Three identical double gears in each of a toy robot's two gearboxes slow a small motor by 2.8:1 per stage, which makes 1,200,000 gears a year. Each runs free on a fixed 2 mm steel pin, 9.5 mm from its neighbours: its large wheel is driven by a 10-tooth pinion and its small one drives a 28-tooth wheel, module 0.5, 20° pressure angle. From the large wheel's outer face, the next stage's wheel starts 2.6 or 2.7 mm along and ends by 5.2 mm; fixed posts leave 5.6 mm of length in all, and posts 3.8 mm across stand on the neighbouring shafts. The fastest turns at 3,200 rpm, the slowest carries 13 N at its small teeth when the motor stalls, and no grease can be counted on.

Dry running on steel and more than a million gears a year point to injection-moulded acetal, with both wheels in one piece.

**Teeth.** The wheels have 28 and 10 teeth. Ten teeth would be badly undercut at the root, so the small wheel's profile is shifted outward by 0.3 module and the large one's inward by as much. The centre distance stays 9.5 mm. The small tips are shortened so that they do not come to a point.

**Widths.** The large wheel is 2.2 mm wide, which leaves at least 0.4 mm to the next one. The small wheel adds 3 mm, so the gear is 5.2 mm long in a space of 5.6 mm. At stall the root stress is about 13 / (2.6 x 0.5 x 0.25) = 40 MPa, with 0.25 as the tooth's form factor. That is high, but below acetal's strength and brief.

**Bore and gate.** The bore is 2.08 mm for the 2 mm pin. The gate sits in a pocket 0.5 mm deep, so its stub cannot rub on a neighbour.

The model, in FreeCAD:

```python
"""Compound gear."""

import math
import FreeCAD as App
import Part
from FreeCAD import Vector

MODULE, PINION_TEETH, GEAR_TEETH, SHIFT, BACKLASH = 0.5, 10, 28, 0.3, 0.08
GEAR_W = 2.2
PINION_W = 3
PIN_R = 1
GATE_ORBIT, GATE_POCKET = 3.6, 0.5  # distance from the axis and depth of the pocket that keeps the gate's stub off the neighbours


def polar(r, angle):
    return Vector(r * math.cos(math.radians(angle)), r * math.sin(math.radians(angle)), 0)


def slope(angle):
    return math.tan(math.radians(angle))


def gate_pocket(orbit):
    length = GATE_POCKET + 0.1
    return Part.makeCone(0.9 + length * slope(10), 0.9, length, Vector(orbit, 0, -0.1))


def gear_outline(teeth, shift):
    """Involute teeth of 20 degrees, the first on +x. The pinions' tips are shortened, lest they come to a point."""
    pitch, angle = MODULE * teeth / 2, math.radians(20)
    base, root, tip = pitch * math.cos(angle), pitch - MODULE * (1.25 - shift), pitch + MODULE * min(1 + shift, 1.22)

    def involute(r):
        a = math.acos(min(base / r, 1))
        return math.tan(a) - a

    def width(r):
        return math.degrees((MODULE * (math.pi / 2 + 2 * shift * math.tan(angle)) - BACKLASH / 2) / 2 / pitch + involute(pitch) - involute(r))

    radii, edges = (base, (2 * base + tip) / 3, tip), []
    for k in range(teeth):
        rise, fall = [[polar(r, 360 * k / teeth + s * width(r)) for r in radii] for s in (-1, 1)]
        start, end, following = [polar(root, 360 * i / teeth + s * width(base)) for i, s in ((k, -1), (k, 1), (k + 1, -1))]
        edges += [
            Part.LineSegment(start, rise[0]).toShape(),
            Part.Arc(*rise).toShape(),
            Part.LineSegment(rise[2], fall[2]).toShape(),
            Part.Arc(*fall[::-1]).toShape(),
            Part.LineSegment(fall[0], end).toShape(),
            Part.LineSegment(end, following).toShape(),
        ]
    return Part.Face(Part.Wire(edges))


gear = gear_outline(GEAR_TEETH, -SHIFT).extrude(Vector(0, 0, GEAR_W))
pinion = gear_outline(PINION_TEETH, SHIFT).extrude(Vector(0, 0, GEAR_W + PINION_W))
part = gear.fuse(pinion).removeSplitter()
part = part.cut(Part.makeCylinder(PIN_R + 0.04, GEAR_W + PINION_W + 2, Vector(0, 0, -1)))
part = part.cut(gate_pocket(GATE_ORBIT))

result = part
Part.show(result)
```
